- Upright plate beside a robot's tyre; it holds the wheel hub and the drive reducer.
- Datum: axle centre, x along travel, y up.
- Hub housing: spigot 75.96 mm, 10 mm long, at the datum; six M6 screws from the tyre side on a 96 mm circle.
- Reducer, on the tyre side: pilot 51.98 mm at (80, 271.5); four M5 screws from outboard on a 62 mm circle, at 45°.
- Belt idler, outboard: M8 screw at (1.5, 155.4).
- An aluminium deck lies on top at y = 326. Aluminium ribs on the tyre side and stiffeners outboard join permanently near the side edges.
- A cover rests below at y = -73.5, held by one M5 screw from underneath. It leaves 283 mm of width above y = 215, narrowing to 175 mm at the bottom.
- Wheel load: 1,231 N, 83 mm from the plate's middle, with 580 N sideways at y = -200.
- Mud and rain; 80 a year.

Belt alignment matters most here: hub and reducer must stand square to one face. The 10 mm plate of 6061 is first cut to outline and welded to deck, ribs and stiffeners, because welding pulls it out of flat. Only then are both seats faced and bored in one set-up, from the tyre side, with tools that reach past the deck's 144 mm. Facing may take up to 0.5 mm off the plate; if it needs more, the plate is straightened first. Two 6.6 mm holes at (±80, 160) hold it on the mill, on blocks taller than the 45 mm stiffeners.

Those two holes lie beside the tyre, and left open they would let mud through to the belt. After coating, each is closed with a ribbed plastic plug, pressed in from the tyre side. The ribs grip in the bore, where a snap-in plug for thin sheet would not hold; under its head the plug is at most 10 mm long, so that nothing stands out towards the belt.

The outline follows the cover: 280 mm wide at the top and 172 mm at the foot.

The weakest section runs through the hub bore and two of its screw holes, where about 112 mm of width remains. It carries 580 × 0.2 + 1,231 × 0.083 = 218 N m, which gives 117 MPa in the plate alone, or 130 MPa with 0.5 mm faced off. Beside its welds 6061-T6 yields at only about 115 MPa, so the plate needs its stiffeners. These are 6 mm thick and 20 mm high at the axle, and bring the peak down to about 84 MPa; the bolted hub flange lowers it further.

Ten millimetres also matches the hub's spigot and gives the M6 screws full thread. The reducer's holes are plain, because its screws come from outboard. The cover's M5 thread is drilled up into the bottom edge. Powder coat keeps the weather off, with the seats masked.

The part in FreeCAD (millimetres):

```python
"""Carrier plate. Hangs beside the tyre and carries hub and reducer."""

import math
import FreeCAD as App
import Part
from FreeCAD import Vector

TYRE_D = 400
SKIN = 1.5  # covers; every sheet is bent at a radius of its thickness
DECK_Z = 538  # top of the carrier, on which the shroud lies
SHROUD_KNEE_Z, SHROUD_TIP_Z = 415, 125
CARRIER_T = 10
CARRIER_W = 280
CARRIER_TIP_W = 172
CARRIER_CLAMP = (80, 160)  # two holes that hold the plate on the mill; plugged after coating
DECK_T = 12
BELT_CENTRES = 283
PINION_X = 80
PINION_Y = math.sqrt(BELT_CENTRES**2 - PINION_X**2)
BELT_LEAN = math.degrees(math.atan2(PINION_Y, PINION_X))
IDLER_AT = (141.5, 42.5)  # along the line of centres, and off it; the eccentric takes up belts of 837 to 844
IDLER_THROW = 8
GEAR_PILOT = 52
GEAR_PCD = 62
HUB_HOUSING_PCD = 96
PITCH = {3: 0.5, 4: 0.7, 5: 0.8, 6: 1, 8: 1.25, 10: 1.5, 12: 1.75, 16: 2}
TAP_DRILL = {3: 2.5, 4: 3.3, 5: 4.2, 6: 5, 8: 6.8, 10: 8.5, 12: 10.2}
CLEAR = {3: 3.4, 4: 4.5, 5: 5.5, 6: 6.6, 8: 9, 10: 11, 12: 13.5, 16: 16.5}
RUN_OUT = 3  # pitches drilled beyond a blind thread
BOTH = (-1, 1)


def ring(pcd, count, start=0, centre=Vector(0, 0, 0)):
    angles = [math.radians(start + k * 360 / count) for k in range(count)]
    return [centre + Vector(pcd / 2 * math.cos(a), pcd / 2 * math.sin(a), 0) for a in angles]


def mirrored(*points):
    """Corners of an outline that is symmetric about y, from its right half."""
    return [*points, *[(-x, y) for x, y in reversed(points)]]


def through(places, d):
    return [Part.makeCylinder(d / 2, CARRIER_T, place) for place in places]


def blind(place, direction, d, depth):
    return [Part.makeCylinder(d / 2, depth, place, direction),
            Part.makeCylinder(TAP_DRILL[d] / 2, depth + RUN_OUT * PITCH[d], place, direction)]


AXLE_Z = TYRE_D / 2
PINION = Vector(PINION_X, PINION_Y, 0)
GEAR_SCREWS = ring(GEAR_PCD, 4, 45, PINION)
ON_BELT = App.Rotation(Vector(0, 0, 1), BELT_LEAN)  # x runs from the wheel's pulley to the motor's
IDLER_SCREW = ON_BELT.multVec(Vector(IDLER_AT[0] + IDLER_THROW, IDLER_AT[1], 0))
CARRIER_BORE = 76
CARRIER_FOOT = SHROUD_TIP_Z + SKIN - AXLE_Z
CARRIER_HOLES = [*through(ring(HUB_HOUSING_PCD, 6), 6),
                 *through([Vector(way * CARRIER_CLAMP[0], CARRIER_CLAMP[1], 0) for way in BOTH], CLEAR[6]),
                 *through([IDLER_SCREW], 8),
                 *blind(Vector(0, CARRIER_FOOT, CARRIER_T / 2), Vector(0, 1, 0), 5, 12)]
GEAR_SEAT_HOLES = through(GEAR_SCREWS, CLEAR[5])

corners = [Vector(x, y, 0) for x, y in mirrored((CARRIER_TIP_W / 2, CARRIER_FOOT),
                                                (CARRIER_W / 2, SHROUD_KNEE_Z - AXLE_Z),
                                                (CARRIER_W / 2, DECK_Z - DECK_T - AXLE_Z))]
plate = Part.Face(Part.makePolygon(corners + corners[:1])).extrude(Vector(0, 0, CARRIER_T))
plate = plate.makeFillet(3, [e for e in plate.Edges if e.BoundBox.ZLength > CARRIER_T / 2])
bores = through([Vector(0, 0, 0)], CARRIER_BORE) + through([PINION], GEAR_PILOT)
for tool in bores + CARRIER_HOLES + GEAR_SEAT_HOLES:
    plate = plate.cut(tool)

result = plate
Part.show(result)
```
